All supplies of a handling arm enter through one window at the back of its cast base. Design the panel that closes it and carries the sockets. Positions count from the window's centre.
- Window 154 wide x 120 high, in a flat face 190 x 160, with four M5 threads at ±87, ±68.
- Power socket: cut-out 35 x 113 upright, four M4 screws on 32 x 130.
- Encoder socket: cut-out 35 x 66, four M4 screws on 32 x 83.
- Both sockets have flanges 4.5 thick, come with M4 x 8 screws and are 45 mm wide over their side latches. A hand must get between them.
- Two round sockets with M16 x 1.5 threads and one air fitting with M20 x 1.5, each held by a nut behind.
- The panel is wired before it is screwed on.

The power socket sets the problem. Its screws sit at ±65 mm, but the window ends at ±60, so they come over solid iron, where no nut fits and no screw may poke through. I make the plate 4 mm thick and tap it M4. The screws reach 8 - 4.5 = 3.5 mm in, which is five threads, and stop short of the back.

The two large sockets stand at x = -52 and 52. That keeps both cut-outs inside the window and leaves 59 mm between the latches for a hand. The small fittings go into that gap: the air inlet at the top, and the two round sockets side by side at the bottom, with 16.2 mm holes.

The plate is 186 x 152 mm, flat, and laser-cut from S235 in one pass, with 5.5 mm holes for its corner screws. Powder coating protects it.

CAD program (FreeCAD, mm):

```python
"""Connector plate."""

import FreeCAD as App
import Part
from FreeCAD import Vector

CLEAR = {3: 3.4, 4: 4.5, 5: 5.5, 6: 6.6, 8: 9, 10: 11, 12: 13.5, 16: 18, 20: 24}
PANEL_W = 190
PANEL_H = 152
PANEL_T = 4


def corners(width, height):
    return [(i * width / 2, j * height / 2) for i, j in ((1, 1), (-1, 1), (-1, -1), (1, -1))]


def oblong(width, height, radius, at=(0, 0)):
    box = Part.makeBox(width, height, PANEL_T, Vector(at[0] - width / 2, at[1] - height / 2, 0))
    return box.makeFillet(radius, [e for e in box.Edges if e.BoundBox.ZLength > PANEL_T / 2])


def disc(d, at=(0, 0)):
    return Part.makeCylinder(d / 2, PANEL_T, Vector(*at, 0))


PANEL_SCREWS = corners(PANEL_W - 16, PANEL_H - 16)
BULKHEAD_HOLE = {"air": 20.2, "valve": 16.2, "camera": 16.2}
MAIN_SOCKETS = {"power": (-52, 0), "encoder": (52, 0)}  # 59 between their latches, for a hand
HOOD_LENGTH = {"power": 120, "encoder": 73}  # heavy-duty sizes 24 B with an M50 gland, and 10 B with an M25
SOCKET_SCREWS = {name: corners(32, length + 10) for name, length in HOOD_LENGTH.items()}
USER_SOCKETS, AIR_INLET = {"valve": (-13, -46), "camera": (13, -46)}, (0, 42)


def panel():
    return oblong(PANEL_W - 4, PANEL_H, 6).cut([disc(CLEAR[5], at) for at in PANEL_SCREWS])


openings = []
for name, at in MAIN_SOCKETS.items():
    openings.append(oblong(35, HOOD_LENGTH[name] - 7, 2, at))
    for x, y in SOCKET_SCREWS[name]:
        openings.append(disc(4, (at[0] + x, at[1] + y)))
for name, at in USER_SOCKETS.items():
    openings.append(disc(BULKHEAD_HOLE[name], at))
openings.append(disc(BULKHEAD_HOLE["air"], AIR_INLET))

plate = panel().cut(openings)

result = plate
Part.show(result)
```
